The bumper bar of a delivery robot is an aluminium tube, 40 mm in diameter with a 4 mm wall, which lies across the front and is held by two lugs welded to its back; with a bar at each end of the robot, 100 lugs are needed a year. Behind the tube's centre, each lug lies flat against a 4 mm rubber pad on an upright steel plate and takes two M8 bolts, 52 and 97 mm back at the tube's own height, while the robot's nose sheet lies 26 mm below that height. If the robot drives the outer part of its bar against a wall, one lug is pushed lengthwise with 3 kN.

The push runs along the lug and through both bolts, so a straight flat strip carries it with little bending. It must weld to an aluminium tube, hence 5052 sheet, 5 mm thick, cut by laser and coated together with the bar.

The front end is cut to the tube's 20 mm radius. It seats against the tube before welding, and the push goes straight into the seat.

A height of 32 mm leaves 10 mm above the nose sheet. Across a 9 mm bolt hole the section is (32 − 9) × 5 = 115 mm², so 3 kN gives 26 MPa. Shared by two M8 bolts, it bears on the holes with 38 MPa.

The strip ends 15 mm behind the rear bolt, with its corners rounded to 8 mm.

The part in build123d (millimetres):

```python
"""Bar tab. The origin is the bar's centre."""

from build123d import *

PLATE_T = 5
UPPER_BAR_Y = -702
UPPER_TUBE_D = 40
TAB_H = 32
TAB_SCREW_YS = (-650, -605)
CLEAR = {3: 3.4, 4: 4.5, 5: 5.5, 6: 6.6, 8: 9, 10: 11, 12: 13}


def outline(points, plane=Plane.XY):
    """A closed outline; a third number rounds that corner."""
    corners = [p[:2] for p in points]
    if sum(a[0] * b[1] - a[1] * b[0] for a, b in zip(corners, corners[1:] + corners[:1])) < 0:
        corners.reverse()
    with BuildSketch(plane) as sketch:
        Polygon(*corners, align=None)
        for x, y, radius in (p for p in points if len(p) == 3):
            fillet(sketch.vertices().sort_by_distance((x, y, 0))[0], radius)
    return sketch.sketch


def holes(d, places):
    with Locations(*places):
        Hole(d / 2)


end = TAB_SCREW_YS[1] - UPPER_BAR_Y + 15
with BuildPart() as tab:
    extrude(outline([(UPPER_TUBE_D / 3, -TAB_H / 2), (end, -TAB_H / 2, 8), (end, TAB_H / 2, 8), (UPPER_TUBE_D / 3, TAB_H / 2)]), PLATE_T)
    Hole(UPPER_TUBE_D / 2)
    holes(CLEAR[8], [(y - UPPER_BAR_Y, 0) for y in TAB_SCREW_YS])

result = tab.part
```
